- The face that a robot's tools are bolted to.
- Tool side, the datum: ISO 9409-1-50-4-M6. Four M6 on a 50 circle at 45 degrees, a 6 H7 pin hole on that circle at 0, a 63 h8 register and a 31.5 H7 recess, each at least 6 long.
- Robot side: a reducer's output, 53 across, whose end face lies 9 behind the datum. Eight M4 threads on a 43 circle, first at 22.5 degrees; on the same circle, at 180, a blind hole for the 4 mm head of a locating pin with a 3 mm shank.
- At the joint's zero a 4 mm setting key must drop into the flange at 180 degrees, outside the register.
- Peak loads: 107 N m of tilt, 70 N m of torque.
- Tools are changed often. Splashes. 400 a year.

Repeated tool changes wear threads and register, so this is C45 and not aluminium. It is turned from bar, with face, register and recess cut in one chucking so that they share an axis, and blackened.

The register is turned to 62.98 ±0.02, inside h8. Register and recess are 6.5 long, because the first 0.5 is a lead-in. Behind the register a collar of 72, 4.5 thick, carries the zero notch, 4 wide and 3 deep, where it can't damage the fit.

At the back a recess of 53, 2 deep, centres the flange on the output, which leaves 9 of thickness between the two faces. The eight M4 heads bear 4.5 below the tool's face and end half a millimetre clear of it. Tilt pulls the worst of them with 4 x 107 / (8 x 0.043) = 1.2 kN. Torque goes through friction. The pin's 3 mm shank is pressed into a reamed hole and fixes the angle.

The part in build123d (millimetres):

```python
"""Tool flange."""

import math
from typing import NamedTuple
from build123d import *

LEAD = 0.5  # lead-in chamfer of seats and spigots
PLAY = 0.04  # taken off a spigot that slips into an H7 seat
DIAMOND_SHANK = {4: (3, 6), 5: (4, 8), 8: (6, 12)}  # for each head: diameter, length
NOTCH_W, NOTCH_DEPTH = 4, 3  # of the zero notches
PITCH = {3: 0.5, 4: 0.7, 5: 0.8, 6: 1, 8: 1.25, 10: 1.5, 12: 1.75, 16: 2, 20: 2.5}  # ISO 261, coarse
CLEARANCE = {3: 3.4, 4: 4.5, 5: 5.5, 6: 6.6, 8: 9, 10: 11, 12: 13.5, 16: 18}  # ISO 273, medium; only M16 has 0.5 more than its 17.5
SINK = {3: 6.5, 4: 8, 5: 10, 6: 11, 8: 15, 10: 18, 12: 20, 16: 32}  # counterbores and spot faces
DOWN = (Align.CENTER, Align.CENTER, Align.MAX)
CUT = Mode.SUBTRACT


def facing(way, x=0, y=0, z=0):
    """The plane through (x, y, z) that looks along way. Its first axis is X, or Y if it looks along X."""
    normal = [float(way[0] + "1") * (axis == way[1]) for axis in "XYZ"]
    return Plane((x, y, z), x_dir=(0, 1, 0) if way[1] == "X" else (1, 0, 0), z_dir=normal)


def ring(pcd, count, start=0):
    return tuple((pcd / 2 * math.cos(a := math.radians(start + 360 * k / count)), pcd / 2 * math.sin(a)) for k in range(count))


class Holes(NamedTuple):
    """A pattern of holes that go down from face."""
    face: Plane
    spots: tuple
    d: float
    depth: float
    kind: str = "drill"  # or "ream", "tap", "tap through"
    sink: tuple = (0, 0)  # counterbore or spot face: diameter, depth
    pitch: float = 0

    @property
    def seats(self):
        """Where the heads bear."""
        return [self.face.location * Pos(u, v, -self.sink[1]) for u, v in self.spots]

    @property
    def drilled(self):
        """A blind thread is drilled two pitches deeper."""
        return self.depth + 2 * self.pitch if self.kind == "tap" else self.depth


def tapped(face, spots, m, depth, through=False, sink=(0, 0), pitch=0):
    return Holes(face, spots, m, depth, "tap through" if through else "tap", sink, pitch or PITCH[m])


def clear(face, spots, m, depth, sunk=0):
    return Holes(face, spots, CLEARANCE[m], depth, "drill", (SINK[m] * bool(sunk), sunk))


def drill(*patterns):
    """Cuts hole patterns into the part that is being built."""
    for holes in patterns:
        core = (holes.d - holes.pitch, holes.drilled) if holes.kind == "tap" else (0, 0)
        for d, depth in ((holes.d, holes.depth), holes.sink, core):
            if d:
                with Locations(*[holes.face.location * Pos(u, v) for u, v in holes.spots]):
                    Cylinder(d / 2, depth, align=DOWN, mode=CUT)


def outline(corners, plane=Plane.XY):
    """A face through corners (u, v), or (u, v, radius) where it is rounded."""
    face = Face(Wire.make_polygon([c[:2] for c in corners]))
    for u, v, radius in (c for c in corners if len(c) > 2):
        face = face.fillet_2d(radius, [face.vertices().sort_by_distance((u, v, 0))[0]])
    return plane * (face if face.normal_at().Z > 0 else -face)


def lathe(profile, plane=Plane.XY, mode=Mode.ADD):
    """Revolves a profile of (radius, height) about the plane's normal."""
    section = outline(profile, Plane(plane.origin, x_dir=plane.x_dir, z_dir=-plane.y_dir))
    return revolve(section, Axis(plane.origin, plane.z_dir), mode=mode)


class Notch(NamedTuple):
    """A slot along the face's first axis, open at its end. Each joint has one on either side; at the joint's zero a setting key drops into both."""
    face: Plane
    start: float
    end: float


def radial(face, angle, start, end):
    return Notch(Plane(face.location * Rot(0, 0, angle)), start, end)


def notch(*notches):
    for face, start, end in notches:
        with BuildSketch(face) as slot, Locations(((start + end) / 2, 0)):
            SlotCenterToCenter(end - start, NOTCH_W)
        extrude(slot.sketch, -NOTCH_DEPTH, mode=CUT)


class Reducer(NamedTuple):
    """A closed reducer on its own main bearing. The flange seats on z = 0 and the output looks to +z."""
    name: str
    ratio: float
    flange: tuple  # diameter, from, to
    bolts: tuple  # circle, count, thread
    case: tuple  # diameter, from, to
    output: tuple  # diameter, from, to
    threads: tuple  # circle, count, thread, depth
    room: tuple  # inside the output: diameter, to, bore beyond
    shaft: tuple  # the input: (diameter, from, to) of each step
    bore: tuple  # of the input: diameter, depth from its outer end
    groove: tuple  # for the O-ring on the case: height, cord
    rows: tuple  # the main bearing, sunk half in the case and half in the output: its square section, and where each row begins
    dowel: tuple  # the output's hole for the pin that clocks the link: diameter, depth
    grams: tuple  # case, a bearing row, output, input
    journals: tuple = ()  # where the input's two ball bearings begin, if it is overhung
    nose: tuple = ()  # of the case, round them: diameter, from, to
    port: tuple = ()  # where grease that has passed the discs and the main bearing leaves the output
    sunk: float = 0  # the heads of the flange's screws

    @property
    def bolt_spots(self):
        return ring(*self.bolts[:2], 180 / self.bolts[1])

    @property
    def flange_holes(self):
        _, z0, z1 = self.flange
        return clear(Plane.XY.offset(z1), self.bolt_spots, self.bolts[2], z1 - z0, self.sunk)

    @property
    def output_spots(self):
        return ring(*self.threads[:2], 180 / self.threads[1])

    def dowel_hole(self, face, depth):
        """For the pin's shank: on the circle of the output's threads, between two of them."""
        circle, count = self.threads[:2]
        return Holes(face, ring(circle, 1, 360 * (count // 2) / count), DIAMOND_SHANK[self.dowel[0]][0], depth, "ream")

    @property
    def pin_head_hole(self):
        return self.dowel_hole(Plane.XY.offset(self.output[2]), self.dowel[1])._replace(d=self.dowel[0])

    def case_seat(self, depth):
        return self.case[0], depth, self.groove[1]


REDUCER_6 = Reducer("strain wave reducer, high-torque unit 17 with input shaft, 100 to 1, 31 N m", 100, (84, 0, 16), (72, 8, 4), (60, -14, 22), (53, -9, 26),
                    (43, 8, 4, 8), (49, 4, 0), ((10, -58, -43.5), (12, -43.5, -8), (48, -8, 2)), (0, 0), (-6, 1.5), (7, 7), (4, 5), (420, 55, 170, 110), (-41, -16), (32, -42, -13))


class Round(NamedTuple):
    """A turned piece: steps (diameter, from, to) along z, outside and inside. A fourth size is the diameter at the far end of a taper."""
    outer: tuple
    inner: tuple = ()


def contour(steps, way):
    """The (radius, z) corners of the steps, with a lead-in on each edge that stands out. way: 1 outside, -1 inside."""
    corners, radii = [], [(d / 2, (taper[0] if taper else d) / 2) for d, _, _, *taper in steps]
    for k, ((r0, r1), (_, z0, z1, *_)) in enumerate(zip(radii, steps)):
        first = k == 0 or way * (r0 - radii[k - 1][1]) > LEAD
        last = k == len(steps) - 1 or way * (r1 - radii[k + 1][0]) > LEAD
        corners += [(r0 - way * LEAD, z0), (r0, z0 + LEAD)] if first else [(r0, z0)]
        corners += [(r1, z1 - LEAD), (r1 - way * LEAD, z1)] if last else [(r1, z1)]
    return list(dict.fromkeys(corners))


def turn(shape):
    inside = contour(shape.inner, -1) or [(0, shape.outer[0][1]), (0, shape.outer[-1][2])]
    lathe(contour(shape.outer, 1) + inside[::-1])


ISO_CIRCLE, ISO_REGISTER, ISO_RECESS, ISO_DEPTH = 50, 63, 31.5, 6 + LEAD  # ISO 9409-1-50-4-M6: a tool centres on the h8 register or in the H7 recess, each 6 long behind its lead-in
TOOL_FLANGE = Round(((ISO_REGISTER - PLAY / 2, 0, ISO_DEPTH), (72, ISO_DEPTH, 11)), ((ISO_RECESS, 0, ISO_DEPTH), (20, ISO_DEPTH, 9), (REDUCER_6.output[0], 9, 11)))
TOOL_FLANGE_HOLES = clear(facing("-Z"), REDUCER_6.output_spots, 4, 9, 4.5)
TOOL_THREADS = tapped(facing("-Z"), ring(ISO_CIRCLE, 4, 45), 6, 11, True)
TOOL_PIN_HOLE = Holes(facing("-Z"), ring(ISO_CIRCLE, 1), 6, 11, "ream")
FLANGE_DOWEL_HOLE = REDUCER_6.dowel_hole(TOOL_FLANGE_HOLES.face, 9)
FLANGE_NOTCH = radial(facing("-Z", z=ISO_DEPTH), 180, 34, 40)  # in the collar, clear of the register

with BuildPart() as flange:
    turn(TOOL_FLANGE)
    drill(TOOL_FLANGE_HOLES, TOOL_THREADS, TOOL_PIN_HOLE, FLANGE_DOWEL_HOLE)
    notch(FLANGE_NOTCH)

result = flange.part
```
